- Front end of a 20 mm square stepper motor that drives a ball screw; it holds the screw's thrust bearings and centres motor and barrel on each other.
- Datum: axis and stator front face, forward positive.
- Stator: bore 10.6; windings stand out 1.9 within an octagon 16.8 across flats, and leave a circle of 11.8 free inside. The rotor's air gap is only 0.07, and its front face lies at -1.5.
- Bearings: two, 10 outside and 4 wide each, from 0.8 to 8.8. Only their outer rings, 7.7 inside, may be touched.
- An M11 x 0.5 ring nut clamps them, from 8.8 to 11.1.
- Barrel: register 13 in diameter, 1.7 deep, opening at 13.
- A flange seats at 5, with 3.8 mm pockets, 2.7 deep, on a 15.4 square. There M2 screws come from the front as far as 4.5, and others from behind as far as 3. The flange's bore is 13.4 at its narrowest, and from 7.7 to 9.7 the heads of its own screws stand 6.6 from the axis.
- A 10 mm nut enters from the front to 12.6.
- Thrust 113 N, both ways. 800 a year.

Three diameters must share one axis: the boss in the stator, the bearing seat, and the nose in the barrel. With an air gap of 0.07 mm, I turn all three in one chucking from 6061-T6, then mill the square, the recess and the lugs.

The boss is 10.57 mm in diameter and 1.2 long. The bearings rest on a shoulder with an 8.2 mm opening, clear of the inner rings. It is 2 mm thick, because the boss backs it. Ahead of the 10 mm seat come a thread relief and the M11 thread.

The nose is 12.98 mm in diameter and reaches 1.5 mm into the barrel. Its 11.2 mm mouth lets the nut in, which saves length.

The plate is 5 mm thick, too little for two M2 screws end to end. Lugs 2.5 mm high lengthen each hole to 7.5 mm: each screw engages 3 mm, with 1.5 between them. The winding recess is 2.3 mm deep.

The part in build123d (millimetres):

```python
"""Motor front cover."""

from build123d import *

FRAME = 20
CORNER_R = 2
EDGE = 0.2  # edge break
LEAD_IN = 0.3  # chamfer of bores and spigots
HOLE_PITCH = 15.4  # NEMA 8 hole square
SLIP = 0.03  # clearance of a spigot in its bore
M2 = 2
M2_MOUTH = 2.3  # countersink of a tapped hole
BARREL_L = 65.5
REGISTER_D = 13  # centres the motor's nose on the bore
CAP_T = 5
FLANGE_T = 8
FINE_RELIEF = 0.9
COVER_T = 5
NOSE_L = 9.5  # houses the thrust pair, and reaches through the flange into the barrel
NOSE_PLAY = 0.02
NOSE_ROOT = 13.2
NOSE_BORE = 11.2  # its mouth, and the relief of its thread
LUG_D = 3.5  # lugs that lengthen the four tapped holes and clock the motor
LUG_H = 2.5
BOSS_H = 1.2  # centres a cover in the stator's bore
FRONT_BOSS_ROOT = 11.6
RECESS_FLATS = 17.1  # room for the end windings
RECESS_R = 1.5
FRONT_RECESS = 2.3
BEARING_W = 4
THRUST_OD = 10
THRUST_FLOOR = 0.8  # floor of their seat, ahead of the stator
ABUTMENT_D = 8.2
RING_NUT_D = 11  # M11 x 0.5
RING_NUT_L = 2.3
RING_THREAD_L = 2.5
STATOR_BORE = 10.6
POLES = 8
Y_BARREL = CAP_T
Y_FLANGE = Y_BARREL + BARREL_L
Y_MOTOR = Y_FLANGE + FLANGE_T
Y_STACK = Y_MOTOR + COVER_T
Y_SHAFT = Y_STACK - THRUST_FLOOR
Y_SHOULDER = Y_SHAFT - 2 * BEARING_W
Y_RING_NUT = Y_SHOULDER - RING_NUT_L  # its front face
RING_NUT_TOP = Y_STACK - Y_RING_NUT  # start of the front cover's thread, above the stator's face
CORNER_HOLES = [(sx * HOLE_PITCH / 2, sy * HOLE_PITCH / 2) for sx, sy in ((-1, 1), (1, 1), (1, -1), (-1, -1))]
LOW = (Align.CENTER, Align.CENTER, Align.MIN)


def half_section(points):
    """Sketch of a turned outline, from (diameter, z) points."""
    with BuildSketch(Plane.XZ) as section:
        with BuildLine():
            Polyline([(d / 2, z) for d, z in points], close=True)
        make_face()
    return section.sketch


def frame_square():
    with BuildSketch() as square:
        RectangleRounded(FRAME, FRAME, CORNER_R)
    return square.sketch


def octagon(flats):
    with BuildSketch() as shape:
        RegularPolygon(flats / 2, POLES, major_radius=False, rotation=180 / POLES)
    return shape.sketch


def winding_recess(boss_root):
    """The room for the end windings in a motor cover, round its bearing boss."""
    with BuildSketch() as recess:
        add(octagon(RECESS_FLATS))
        fillet(recess.vertices(), RECESS_R)
        Circle(boss_root / 2, mode=Mode.SUBTRACT)
    return recess.sketch


top, step = COVER_T + NOSE_L, COVER_T + LUG_H
boss, nose = STATOR_BORE - SLIP, REGISTER_D - NOSE_PLAY
thread_end = RING_NUT_TOP - RING_THREAD_L
seat_top = thread_end - FINE_RELIEF
with BuildPart() as cover:
    extrude(frame_square(), COVER_T)
    extrude(winding_recess(FRONT_BOSS_ROOT), FRONT_RECESS, mode=Mode.SUBTRACT)
    with Locations([(x, y, COVER_T) for x, y in CORNER_HOLES]):
        Cylinder(LUG_D / 2, LUG_H, align=LOW)
    chamfer(cover.edges().group_by(Axis.Z)[-1], EDGE)
    hub = [(0, -BOSS_H), (boss - 2 * EDGE, -BOSS_H), (boss, EDGE - BOSS_H), (boss, COVER_T), (NOSE_ROOT, COVER_T), (NOSE_ROOT, step),
           (nose, step), (nose, top - LEAD_IN), (nose - 2 * LEAD_IN, top), (0, top)]
    revolve(half_section(hub), Axis.Z)
    seat = [(0, -BOSS_H), (ABUTMENT_D, -BOSS_H), (ABUTMENT_D, THRUST_FLOOR), (THRUST_OD, THRUST_FLOOR), (THRUST_OD, seat_top - EDGE),
            (THRUST_OD + 2 * EDGE, seat_top), (NOSE_BORE, seat_top), (NOSE_BORE, thread_end), (RING_NUT_D, thread_end), (RING_NUT_D, RING_NUT_TOP),
            (NOSE_BORE, RING_NUT_TOP), (NOSE_BORE, top - EDGE), (NOSE_BORE + 2 * EDGE, top), (0, top)]
    revolve(half_section(seat), Axis.Z, mode=Mode.SUBTRACT)
    with Locations([(x, y, step) for x, y in CORNER_HOLES]):  # tapped through: motor screws from the front, through screws from behind
        CounterSinkHole(M2 / 2, M2_MOUTH / 2, step, 90)

result = cover.part
```
